- Holds a small antenna disc above a drone's top plate; 120 a year.
- Datum: the plate's upper face, on the post's axis. The plate is 1.5 mm thick and its edge is 5 mm from the axis.
- An M3 screw 6 mm long comes up through the plate.
- The disc's top must lie 20 mm above the plate. The disc is 30 mm across and with its hub 11.5 mm high; the hub is 9 mm across, with a blind bore 5.4 mm wide and 9.5 mm deep from below. It is glued on.
- Another screw's head, 5.7 mm across, lies 14 mm from the axis and must stay within reach of a key.
- Outdoor use, with knocks in handling.

A round post with a thread in its foot is a plain turning job, and 6061 aluminium holds an M3 thread without an insert.

The disc's height puts the shoulder at 20 - 11.5 = 8.5 mm. Above it a 5 mm spigot, 9 mm long, enters the hub with 0.2 mm all round for glue and 0.5 mm free at the end. A chamfer helps it in.

The foot is 10 mm across, the most that the plate's edge allows, and so gives the widest base against knocks. It is 3 mm high and tapers to a 7 mm mast, which saves weight and still gives the hub a shoulder. The mast is well clear of the neighbouring screw, but the disc reaches 15 - 14 = 1 mm beyond that screw's axis and blocks a straight key once it is glued on. A ball-ended key, leaned about 10 degrees away from the post, still reaches the screw past the disc's edge. The screw reaches 4.5 mm into the post; the thread is 6 mm deep and its drilled hole 7 mm.

The part in CadQuery (millimetres):

```python
"""Antenna post."""

import cadquery as cq

LEAD_IN = 0.5
DISC_T = 2.5
DISC_TOP = 20
DISC_HUB_H = 9
MAST_D, MAST_FOOT_D, MAST_FOOT_H = 7, 10, 3
MAST_H = DISC_TOP - DISC_T - DISC_HUB_H
MAST_SPIGOT_D = 5
MAST_SPIGOT_H = 9
MAST_TAP = 6

post = (
    cq.Workplane("XZ")
    .polyline([(0, 0), (MAST_FOOT_D / 2, 0), (MAST_FOOT_D / 2, MAST_FOOT_H), (MAST_D / 2, MAST_FOOT_H + (MAST_FOOT_D - MAST_D) / 2),
               (MAST_D / 2, MAST_H), (MAST_SPIGOT_D / 2, MAST_H), (MAST_SPIGOT_D / 2, MAST_H + MAST_SPIGOT_H), (0, MAST_H + MAST_SPIGOT_H)])
    .close()
    .revolve(360, (0, 0, 0), (0, 1, 0))
    .faces(">Z").edges().chamfer(LEAD_IN)
)
post = post.cut(cq.Workplane("XY").circle(3 / 2).extrude(MAST_TAP))   # M3
post = post.cut(cq.Workplane("XY").circle(2.5 / 2).extrude(MAST_TAP + 1))

result = post
```
